A patient on a chair scale rests both feet on this plate, which must fold up 135° when he gets in or out. It turns on two 8 mm pins at z 65 above the floor, in forks about 34 mm wide centred 93.5 mm either side of the middle. Behind the pins, 22 mm back, each fork has a stop facing down at z 61. The feet bring 500 N, 109 mm ahead of the pins, and need 280 mm of width at the toes and 160 mm of depth. The front castors sweep circles of 84 mm radius, centred 230 mm from the middle and 56 mm ahead of the pins. Two bought rubber buffers, 20 mm tall with M6 x 10 studs, must hang 15 mm clear of the floor and catch the plate if somebody stands on it. Wet shoes and daily wiping are normal. Make 3,000 a year.

Level, the plate is a cantilever: 500 N x 109 mm is 54.5 N·m, held by two heels 22 mm behind the pins, so each heel presses with about 1,240 N. Three ribs run forward from every knuckle to bring that load in.

Die-cast A380 gives plate, knuckles, heels and ribs at once. The skin is 3 mm, and the plate is 18 mm deep and open below. Its underside at z 35 puts the 20 mm buffers 15 mm above the floor. They screw into bosses near the front edge, where a standing person would push the plate down.

The plate is 322 mm wide at the toes and narrows towards the hinge, to stay outside the castors' circles. Seven curved treads, 1.5 mm high, give wet soles a hold. The pin holes are drilled in line through both knuckles, and the buffers' holes are tapped 11.5 mm deep.

The model, in CadQuery:

```python
"""Footplate. z is up from the floor, x is from the middle, and y runs to the rear from a point 171 behind the pins."""

from math import radians, tan
import cadquery as cq

DRAFT = 2
PITCH, TAP_DRILL = {6: 1, 8: 1.25, 12: 1.75}, {6: 5, 8: 6.8, 12: 10.2}
UP = cq.Vector(0, 0, 1)
SIDES = (-1, 1)
HINGE_X = 93.5
HINGE_Y = -171
HINGE_Z = 65
KNUCKLE_R = 9
KNUCKLE_W = 33
PIN_D = 8
PIN_HOLE = PIN_D + 0.1
HEEL_Y, HEEL_Z = -146, 61
FOOTPLATE = [(0, -372, 0, 800), (161, -355, 14, 420), (120, -172, 10, 0), (72, -172, 8, 0), (60, -179, 20, 0)]
PLATE_TOP, PLATE_BOTTOM, PLATE_WALL = 53, 35, 3
TREAD_Y, TREAD_PITCH, TREAD_BOW, TREAD_HALVES = -203, 22.5, 7, (110, 118, 123, 128, 132, 134, 135)
KNUCKLE_RIBS, PLATE_RIBS = [HINGE_X + dx for dx in (-14.5, 0, 14.5)], (-335, -290, -245, -200)
STUDS, STUD_THREAD = [(s * KNUCKLE_RIBS[-1], PLATE_RIBS[0]) for s in SIDES], 11.5


def outline(corners, inset=0):
    """A wire with these corners, edges straight or bowed, less an inset all round."""
    path = cq.Workplane().moveTo(*corners[0][:2])
    for a, b in zip(corners, corners[1:] + corners[:1]):
        path = path.radiusArc(b[:2], -a[3]) if a[3] else path.lineTo(*b[:2])
    face = cq.Face.makeFromWires(path.wire().val())
    for x, y, r, _ in corners:
        if r:
            corner = min(face.Vertices(), key=lambda v: (v.Center() - cq.Vector(x, y, 0)).Length)
            face = face.fillet2D(r, [corner])
    wire = face.outerWire()
    return wire.offset2D(-inset)[0] if inset else wire


def whole(half):
    """Both halves of a symmetric outline."""
    left = [(-x, y, r, before[3]) for (x, y, r, _), before in zip(half, [(0, 0, 0, 0)] + half) if x]
    return half + left[::-1]


def drafted(wire, z0, z1, draft=DRAFT):
    """A prism that narrows from the outline at z0 to z1."""
    return cq.Workplane().add(wire).toPending().extrude(z1 - z0, taper=draft).translate((0, 0, z0))


def rib(a, b, tip, root, t, draft):
    """A rib from a to b, t thick at its tip."""
    way, foot = cq.Vector(*b) - cq.Vector(*a), t / 2 + abs(root - tip) * tan(radians(draft))
    return (
        cq.Workplane(cq.Plane(origin=(*a, 0), xDir=UP.cross(way), normal=way))
        .polyline([(-t / 2, tip), (t / 2, tip), (foot, root), (-foot, root)])
        .close()
        .extrude(way.Length)
    )


def boss(at, d, tip, root, draft):
    """A round boss or core pin, d across at its tip."""
    h = abs(root - tip)
    return cq.Workplane(
        obj=cq.Solid.makeCone(
            d / 2, d / 2 + h * tan(radians(draft)), h, cq.Vector(*at, tip), cq.Vector(0, 0, root - tip)
        )
    )


def hood(inset):
    """Both knuckles with their heels, less an inset at the top and sides; the underside drops by it, so that the hollow is open below."""
    r, heel = KNUCKLE_R - inset, HEEL_Z - inset
    sides = (
        cq.Workplane(origin=(HINGE_X, HINGE_Y, PLATE_BOTTOM - 5))
        .sketch()
        .rect(KNUCKLE_W + 2 - 2 * inset, 80)
        .vertices()
        .fillet(2)
        .finalize()
        .extrude(80 - (PLATE_BOTTOM - 5), taper=1.5)
    )
    return (
        cq.Workplane("YZ")
        .moveTo(HINGE_Y - r - 1, PLATE_BOTTOM - inset)
        .lineTo(HEEL_Y - inset + 0.5, PLATE_BOTTOM - inset)
        .lineTo(HEEL_Y - inset, heel)
        .lineTo(HINGE_Y + r + 0.3, heel)
        .lineTo(HINGE_Y + r, HINGE_Z)
        .threePointArc((HINGE_Y, HINGE_Z + r), (HINGE_Y - r, HINGE_Z))
        .close()
        .extrude(130)
        .intersect(sides)
        .mirror("YZ", union=True)
    )


skin = PLATE_TOP - PLATE_WALL

# the hollow underneath, with its ribs and stud bosses left standing
room = drafted(outline(whole(FOOTPLATE), PLATE_WALL), PLATE_BOTTOM - 1, skin, 2.5).union(hood(PLATE_WALL + 1))
ribs = [rib((x, -380), (x, -140), PLATE_BOTTOM - 5, PLATE_TOP, 2.2, 2.5) for x in (-27, 27)]
ribs += [rib((s * x, -380), (s * x, -140), PLATE_BOTTOM - 5, 75, 3, 1.8) for s in SIDES for x in KNUCKLE_RIBS]
ribs += [rib((-170, y), (170, y), PLATE_BOTTOM - 5, PLATE_TOP, 2.2, 2.5) for y in PLATE_RIBS]
bosses = [boss(at, 12, PLATE_BOTTOM - 5, PLATE_TOP, 2.5) for at in STUDS]
for solid in ribs + bosses:
    room = room.cut(solid)

plate = drafted(outline(whole(FOOTPLATE)), PLATE_BOTTOM, PLATE_TOP).faces(">Z").edges().fillet(5)

# treads
for k, half in enumerate(TREAD_HALVES):
    y = TREAD_Y - k * TREAD_PITCH
    tread = (
        cq.Workplane(origin=(0, 0, PLATE_TOP))
        .moveTo(-half, y)
        .threePointArc((0, y - TREAD_BOW), (half, y))
        .offset2D(3)
        .extrude(1.5, taper=35)
    )
    plate = plate.union(tread)

for s in SIDES:
    plate = plate.union(boss((s * HINGE_X, HINGE_Y - 19), 8, PLATE_TOP + 1, PLATE_TOP, 30))
plate = plate.union(hood(0)).cut(room)

# blind stud threads, drilled two pitches deeper
for d, depth in ((6, STUD_THREAD), (TAP_DRILL[6], STUD_THREAD + 2 * PITCH[6])):
    plate = plate.cut(cq.Workplane(origin=(0, 0, PLATE_BOTTOM)).pushPoints(STUDS).circle(d / 2).extrude(depth))

# hinge pin
plate = plate.cut(cq.Workplane("YZ", origin=(-130, HINGE_Y, HINGE_Z)).circle(PIN_HOLE / 2).extrude(260))

result = plate
```
